- Closes the bottom of a machine's electrical and air cabinet against dust. Nothing is stored on it.
- Datum: the cabinet's middle, at the top of the base rails; y to the rear.
- Four base rails carry it. Their inner faces lie 450 mm from the middle, their outer faces 500.
- A post stands at each corner, with faces 400 mm from the middle. Its inner corner is bevelled from (445, 400) to (400, 445).
- Two uprights, 50 x 25 mm, stand on it at x = ±422 to ±472, y = 205 to 230.
- A bulkhead air coupling of M22 sits at (380, -366) and needs a 22.3 mm hole.
- It is lowered in from above, between posts that already stand.
- Yearly need: 20.

With rails under all four edges the floor needs no flanges, so it is a flat 1.5 mm sheet of DC01, laser cut, welded to the rails and coated with the frame. It weighs about 10 kg.

It is 944 mm across, so each edge laps its rail by 22 mm. That leaves a ledge for the weld and 28 mm of bare rail outside it.

The corners are notched to follow the posts, bevel included, with 1 to 2 mm of gap. This lets the sheet come down past the posts, and still leaves little for dust to pass.

The uprights stand partly over the rails, so their weight goes in close to the supported edge. The coupling's hole is cut in the same pass as the outline.

CAD program (FreeCAD, mm):

```python
"""Cabinet floor."""

import FreeCAD as App
import Part
from FreeCAD import Vector

HALF = 500
POST = 100
OPENING = HALF - POST  # half the clear width between two posts
POST_RETURN = 55  # the two inner faces of a post; a strip closes the bevel between them, which no stock tube has
CABINET_FLOOR_T = 1.5
AIR_INLET = (380, -366)
BUTTON_HOLE = 22.3


def prism(corners, height):
    """Extrudes an outline in (x, y) along z."""
    points = [Vector(x, y, 0) for x, y in corners]
    wire = Part.makePolygon(points + points[:1])
    return Part.Face(wire).extrude(Vector(0, 0, height))


def notched(half, gap, radius, height):
    """A square that is notched for the four posts."""
    notch, bevel = OPENING - gap, HALF - POST_RETURN - 2
    quarter = [(half, notch), (bevel, notch), (notch, bevel), (notch, half)]
    corners = quarter + [(-v, u) for u, v in quarter] + [(-u, -v) for u, v in quarter] + [(v, -u) for u, v in quarter]
    plate = prism(corners, height)
    # the upright edges at both ends of each bevel
    edges = [
        e for e in plate.Edges
        if e.BoundBox.ZLength > height / 2
        and max(abs(e.CenterOfMass.x), abs(e.CenterOfMass.y)) < bevel + 1
    ]
    return plate.makeFillet(radius, edges)


floor = notched(HALF - 28, 1, 2, CABINET_FLOOR_T)
inlet = Part.makeCylinder(BUTTON_HOLE / 2, CABINET_FLOOR_T + 2, Vector(*AIR_INLET, -1))

result = floor.cut(inlet)
Part.show(result)
```
